This lever closes and opens the live contact arm in one pole of a circuit breaker. It swings with a 2 mm knurled main pin, from which positions are given at off: contacts touch after 14 degrees, and it stops at 17. The 1.5 mm thick arm hangs on the same pin in the pole's middle, and the carrier must lift it. A pawl turns on a second knurled 2 mm pin, 9.9 mm in front and 3.5 below, 2.1 mm right of the middle; the link loads it with 25 N. A 3.6 mm opening spring pushes with up to 13 N at 6.0 behind and 2.8 below, leaning 35 degrees back. A 3.4 mm contact spring ends 5 in front and 9 above; a 2.8 mm latch spring ends beside it, 3.9 right of the middle. The latch that holds the pawl also turns on the main pin, right of the arm. It comes to rest under the carrier, 6 above the pin, and its crosspiece, 7 to 12 from the pin, spans the pole and must swing 14 degrees down. A case stop lies 6.8 in front, from 10.5 up. A window 14 mm in front, 4.5 to 7 below, must show green only while contacts are open. Output is 800,000 a year.

Three springs, two pins, the arm and the state flag all meet at this lever, so it is moulded in one piece. Glass-filled PBT is stiff, insulates the live arm from the link, and takes up little moisture, so the pin distance holds.

A 2.5 mm side plate carries everything, and the posts stand out from it to one side for a simple mould. The bores are 1.985 mm, tight on the knurled pins.

The opening spring sits in a lug that also reaches under the arm. The spring thus lifts carrier and arm together, while on closing the carrier can run on after the contacts touch.

The upper post takes the other two springs, meets the case stop with its front face and stops the latch with its underside. The notch in the plate below it leaves the latch's crosspiece room to swing. The latch spring's seat is 0.5 mm deeper, and the step keeps it clear of the contact spring.

The green flag, at 13.7 mm radius, covers the window at off. After 14 degrees its lower edge is 13.7 × sin 19° = 4.46 mm below the pin, just above the window's 4.5.

The model, in FreeCAD:

```python
"""Carrier. Side plate with the springs' post, the lug that lifts the arm, the pawl's boss, and the green flag, which has left the window when the contacts touch."""

import FreeCAD as App
import Part
from FreeCAD import Vector
from math import copysign, cos, hypot, radians, sin, tan

PITCH = 18
HALF = PITCH / 2
DRAFT = 0.5
PLAY = 0.15
NOSE_SEAM = 4
PIN_D = 2
TIGHT = 0.015
PAWL_PIN = (9.9, -3.5)
PLATE_X, LEVER_X = (-4.6, -2.1), (2.1, 4.1)
GAP_ANGLE = 14
ARM_T = 1.5
ARM_HALF = 1.5
SPRING_U, SPRING_Z = (-2.5, 5), 9
OPENER_U, OPENER_Z, OPENER_SEAT, OPENER_LEAN = -6.5, (-9.2, 1.1), 2, 35  # across and along the opening spring, whose head leans back
LATCH_SPRING_U = (-2, 5.5)
POST_BACK, POST_STEP, POST_END = SPRING_U[1] - 0.9, 2.4, 5.4  # POST_STEP keeps the latch spring off the contact spring
POST_FRONT = 6.8
POST_LOW = 6


def turn(point, angle):
    """A point turned round the origin."""
    c, s = cos(radians(angle)), sin(radians(angle))
    return (point[0] * c - point[1] * s, point[0] * s + point[1] * c)


def box(u0, u1, z0, z1):
    return [(u0, z0), (u1, z0), (u1, z1), (u0, z1)]


def channel(half, wall, back, floor, rim):
    """A U-shaped seat, from one end of its back round to the other."""
    leg = [(half + wall, back), (half + wall, rim), (half, rim), (half, floor)]
    return [*leg, *[(-u, z) for u, z in reversed(leg)]]


def opener(end, points):
    """Points given across and along the opening spring, from its foot (0) or its head (1)."""
    return [turn((OPENER_U + across, OPENER_Z[end] + along), OPENER_LEAN) for across, along in points]


def side(x, outline):
    """The closed wire of a side outline at x."""
    points = [Vector(x, -u, z) for u, z in outline]
    return Part.makePolygon(points + points[:1])


def inset(outline, distance):
    """The outline with every edge moved inwards by the distance, its corners kept sharp."""
    edges = list(zip(outline, outline[1:] + outline[:1]))
    inward = copysign(1, sum(a[0] * b[1] - b[0] * a[1] for a, b in edges))
    normals = []
    for a, b in edges:
        du, dz = b[0] - a[0], b[1] - a[1]
        length = hypot(du, dz)
        normals.append((-inward * dz / length, inward * du / length))
    points = []
    for i, (u, z) in enumerate(outline):
        m, n = normals[i - 1], normals[i]
        k = distance / (1 + m[0] * n[0] + m[1] * n[1])
        points.append((u + k * (m[0] + n[0]), z + k * (m[1] + n[1])))
    return points


def prism(outline, x0, x1, draft=DRAFT):
    """A side outline extruded from x0 to x1, narrowing by the draft."""
    end = inset(outline, abs(x1 - x0) * tan(radians(draft))) if draft else outline
    return Part.makeLoft([side(x0, outline), side(x1, end)], True, True)


def cone(centre, radius, x0, x1, draft=DRAFT):
    base, axis, height = Vector(x0, -centre[0], centre[1]), Vector(x1 - x0, 0, 0), abs(x1 - x0)
    if draft:
        return Part.makeCone(radius, radius - height * tan(radians(draft)), height, base, axis)
    return Part.makeCylinder(radius, height, base, axis)


left, right = PLATE_X
seat, groove = SPRING_U[1], (SPRING_Z - 1.75, SPRING_Z + 1.75)
lug = opener(1, channel(OPENER_SEAT, 0.9, 0.6, 0, -0.8))
flag = [turn((r, 0), a) for r, a in ((13.7, -33), (13.7, -28), (13.7, -23), (13.7, -18.5), (12.7, -18.5), (12.7, -26), (12.7, -33))]

part = prism([lug[-1], lug[-2], (-2.4, -3.8), (5.5, -9), flag[6], *flag[:4], (10.5, -1.9), (7.2, -1.9), (6.4, -1.1), (6.4, 1.5), (5, 4.3), (POST_FRONT, POST_LOW),
              (POST_FRONT, 11.7), (POST_BACK, 11.7), (-2, 2.5), (-8, 0.6)], right, left, draft=0)
part = part.fuse(cone((0, 0), 2.3, right, -ARM_T / 2 - PLAY, draft=0))
part = part.fuse(cone(PAWL_PIN, 1.9, right, LEVER_X[0] - 0.1))
part = part.fuse(prism([turn(p, -24) for p in box(10.5, 13.2, -1, 1)], right, LEVER_X[0] - 0.1))
part = part.fuse(prism([(POST_BACK, POST_LOW), (POST_FRONT, POST_LOW), (POST_FRONT, 11.7), (POST_BACK, 11.7), (POST_BACK, groove[1]), (seat, groove[1]),
                        (seat, groove[0]), (POST_BACK, groove[0])], right, POST_END))
part = part.cut(prism(box(POST_BACK, LATCH_SPRING_U[1], groove[0] - 0.1, groove[1] + 0.1), POST_END, POST_STEP))
part = part.fuse(prism([*lug[1:], *[turn((u, -ARM_HALF), -GAP_ANGLE) for u in (-7.8, -2.9)]], right, 1.9))
part = part.fuse(prism(flag, right, NOSE_SEAM + 0.3)).removeSplitter()
for centre in ((0, 0), PAWL_PIN):
    part = part.cut(cone(centre, (PIN_D - TIGHT) / 2, -HALF, HALF, draft=0))

result = part.removeSplitter()
Part.show(result)
```
